In a peristaltic pump this shaft carries the roller head and turns at 200 rpm with 1.2 N m, 2.0 at peak. Heights run outward from the face of the mounting panel: two 6000 bearings (10 mm bore, inner ring 15.1 mm outside) lie at -15 to -7 and -3 to 5, a 10 mm lip seal at 7 to 12, and the rotor's blind 10 mm bore at 14 to 31, with an M4 set screw at 24. A clamp hub with a 10 mm bore grips the other end from -26 to -16; saline and disinfectant can reach the outer end, and 150 are made a year.

Saline at the outer end calls for stainless steel. The shaft is of 316L. 303 turns better, but its sulphides start pits in saline, and pits under the seal would wear its lip and let liquid through to the bearings. 316L turns more slowly, which matters little at 150 a year. The shaft is turned in collets, with one milled flat.

A 13 mm collar fills the 4 mm between the bearings. It touches only their inner rings, which are 15.1 mm across, and sets both positions at once. The bearing seats are 10 mm. From z 6 outward the shaft is 9.97 mm, so the outer bearing slides over that length without being pressed, and the rotor comes off for cleaning.

The flat runs from z 19 to the end, 4.2 mm from the axis. It gives the set screw a seat and keeps its burr off the bore. The end stops at z 30, 1 mm short of the rotor's blind bottom.

Strength isn't critical: 2.0 N m on 10 mm is 16 x 2,000 / (π x 10³) = 10 MPa in torsion, and little more at the flat.

CAD program (CadQuery, mm):

```python
"""Pump shaft, of stainless steel 316L: 303 would pit under the seal."""

import cadquery as cq

OLDHAM_Z = (-44, -16)
OLDHAM_HUB = 10
SHAFT_FLAT = 4.2  # from the axis to the flat, for the set screw


def turned(points):
    """Revolves (diameter, z) corners about the upright axis."""
    return (
        cq.Workplane("XZ")
        .polyline([(diameter / 2, z) for diameter, z in points])
        .close()
        .revolve(360, (0, 0), (0, 1))
    )


end = OLDHAM_Z[1] - OLDHAM_HUB
shaft = (
    turned([(0, end), (10, end), (10, -7), (13, -7), (13, -3), (10, -3), (10, 5.5), (9.97, 6), (9.97, 30), (0, 30)])
    .faces("<Z or >Z")
    .edges()
    .chamfer(0.5)
)
flat = cq.Workplane("XY", origin=(SHAFT_FLAT, 0, 19)).box(9 - SHAFT_FLAT, 18, 12, centered=(False, True, False))

result = shaft.cut(flat)
```
